A waiter robot weighs its tray, and this plate is the weighed platform. Datum: middle of the tray's underside, x across, y backward, z up; the plate's top is z 0.

- The loose tray, 486 × 270, stands on it with 2 mm of play a side across and 1.5 front and back, and leaves 8.5 mm free above the plate, between six ribs, 1.8 × 140, that stand on it at x ±36, ±125 and ±186.
- Four posts, 12 in diameter, rise at x ±147, y 85 and −27. Each carries a ring load cell 32 × 4 with three M3 screws on a 25 circle; the plate hangs on these and must touch nothing else. The robot's fingertips end 2 mm under it, at y −111, and the tops of its forearms lie 1 mm under its back edge, at x ±147.
- Edge rails: M4 at x 0 and ±200, y ±123.
- End handles: upright faces at x ±245, M4 at y ±16, z −23.
- M3 units: amplifier at x 0, y ±22; three sensors below at x 0 and ±205, y −80, screws 18 to each side.
- Two plugs pass through openings of 22 × 10, at (136, 107) and, with its long side along y, at (7, −47). The outer sensors' leads come up near x ±77, y −85.

It holds 8 kg, and 200 N on a corner. The 45 kg robot is carried by the two handles. Hot, wet, wiped daily. 500 a year.

The cells bear the plate along with every dish, so I keep it light: 4 mm aluminium 5052-H32, laser cut, bent and powder coated. It measures 490 × 273, the tray plus its play.

The 200 N corner load bends it over the front post, 109 mm behind. If only the 97 mm of metal beside the window works, 21.8 N m over 259 mm³ gives 84 MPa, well below yield. On the same strip, 517 mm⁴ at 70 GPa, all 8 kg on the corner sink the plate about 1.4 mm over the fingertips, inside their 2 mm; 200 N would make that 3.5 mm, so it may then rest on them and the scale reads low. The back edge is only 52 mm behind its posts: 200 N on a corner there sink it 0.8 mm, inside the 1 mm over the forearms. Two windows of 76 × 190 then take out about 0.3 kg where little of the dishes' load passes. At 4 mm the M3 and M4 threads can be tapped straight into the sheet, with no nuts under the tray.

The post holes are 15 for 12 mm posts: 1.5 mm all round, so that no weight bypasses the cells. An ear 56 wide is bent down at each end with an inside radius of 5, reaching 31 mm below the top, for the handles. Notches beside the ears relieve the bends. When the robot is carried, each ear takes 221 N at most 33 mm outside its root: 7.3 N m over 149 mm³ gives 49 MPa. The same pull, at most 118 mm outside the posts, bends the plate across the windows, where 83 mm of metal is left: 26.1 N m over 221 mm³ gives 118 MPa without the rails' help, still below yield.

The part in CadQuery (millimetres):

```python
"""Tray plate."""

import math
import cadquery as cq

FRONT, BACK = -1, 1
SIDES = (1, -1)  # left, right
ARM_X = 147
ARM_PORT_S, ARM_PORT, ARM_POSTS_S = 124, (22, 10), (146, 258)  # s runs forward from y 231; a plug passes the port
TRAY, TRAY_Y, TRAY_Z, TRAY_R = (486, 270, 30), -231, 1015, 16
TRAY_PLAY = (2, 1.5)  # a side, in its frame: for the moulding's scatter, and its growth under hot dishes
PLATE_T, PLATE_WINDOW, PLATE_WINDOWS_X = 4, (76, 190), (-82, 82)
RAIL_SCREWS_X = (-200, 0, 200)
RAIL_SCREW_Y = 123
EAR_W, EAR_Z, EAR_R = 56, 984, 5
POST_HOLE = 15
HANDLE_SCREW_Y = 16
HANDLE_SCREW_Z = 992
CELL_PCD = 25
AMPLIFIER_EARS = 22
GUARDS_X, GUARD_Y, GUARD_EARS = (205, -205, 0), -80, 18  # range sensors under the tray look straight ahead; their fields meet 140 before the rail
GUARD_PORT_AT = (7, -47)  # the middle one's lead passes the plate here
PLATE = (TRAY[0] + 2 * TRAY_PLAY[0], TRAY[1] + 2 * TRAY_PLAY[1])


def ring(pcd, count, start=0):
    return [(pcd / 2 * math.cos(a), pcd / 2 * math.sin(a)) for a in (math.radians(start + 360 * k / count) for k in range(count))]


def rounded(width, height, radius, points=((0, 0),)):
    """Rectangles with round corners, as deep as the plate."""
    return cq.Workplane("XY").pushPoints(points).rect(width, height).extrude(-PLATE_T).edges("|Z").fillet(radius)


def bridge(width, bottom, top, radius):
    """A block as wide as the ears, with its two upper edges rounded."""
    return (
        cq.Workplane("XY", origin=(0, 0, bottom))
        .box(width, EAR_W, top - bottom, centered=(True, True, False))
        .edges("|Y and >Z")
        .fillet(radius)
    )


POSTS = [(s * ARM_X, -at - TRAY_Y) for s in SIDES for at in ARM_POSTS_S]
RAIL_SCREWS = [(x, s * RAIL_SCREW_Y) for s in (FRONT, BACK) for x in RAIL_SCREWS_X]
CELL_HOLES, AMPLIFIER_SCREWS = ring(CELL_PCD, 3, 30), [(0, s * AMPLIFIER_EARS) for s in SIDES]
CELL_SCREWS = [(x + u, y + v) for x, y in POSTS for u, v in CELL_HOLES]
GUARD_SCREWS = [(x + s * GUARD_EARS, GUARD_Y) for x in GUARDS_X for s in SIDES]
PORT_Y = -ARM_PORT_S - TRAY_Y

t = PLATE_T
ear_end = EAR_Z - TRAY_Z

# ears for the handles
ears = bridge(PLATE[0], ear_end, 0, EAR_R + t).cut(bridge(PLATE[0] - 2 * t, ear_end, -t, EAR_R))

handle_screws = (
    cq.Workplane("YZ")
    .pushPoints([(s * HANDLE_SCREW_Y, HANDLE_SCREW_Z - TRAY_Z) for s in SIDES])
    .circle(4 / 2)  # M4
    .extrude(PLATE[0], both=True)
)

plate = (
    rounded(*PLATE, TRAY_R)
    .cut(rounded(2 * (EAR_R + 2 * t), EAR_W + 2 * t, t / 2, [(s * PLATE[0] / 2, 0) for s in SIDES]))  # bend reliefs
    .union(ears)
    .cut(rounded(*PLATE_WINDOW, 12, [(x, 0) for x in PLATE_WINDOWS_X]))
    .cut(rounded(*ARM_PORT, 3, [(ARM_X - ARM_PORT[0] / 2, PORT_Y)]))
    .cut(rounded(ARM_PORT[1], ARM_PORT[0], 3, [GUARD_PORT_AT]))
    .pushPoints(POSTS)
    .hole(POST_HOLE)
    .pushPoints(RAIL_SCREWS)
    .hole(4)  # M4
    .pushPoints(CELL_SCREWS + AMPLIFIER_SCREWS + GUARD_SCREWS)
    .hole(3)  # M3
    .cut(handle_screws)
)

result = plate
```
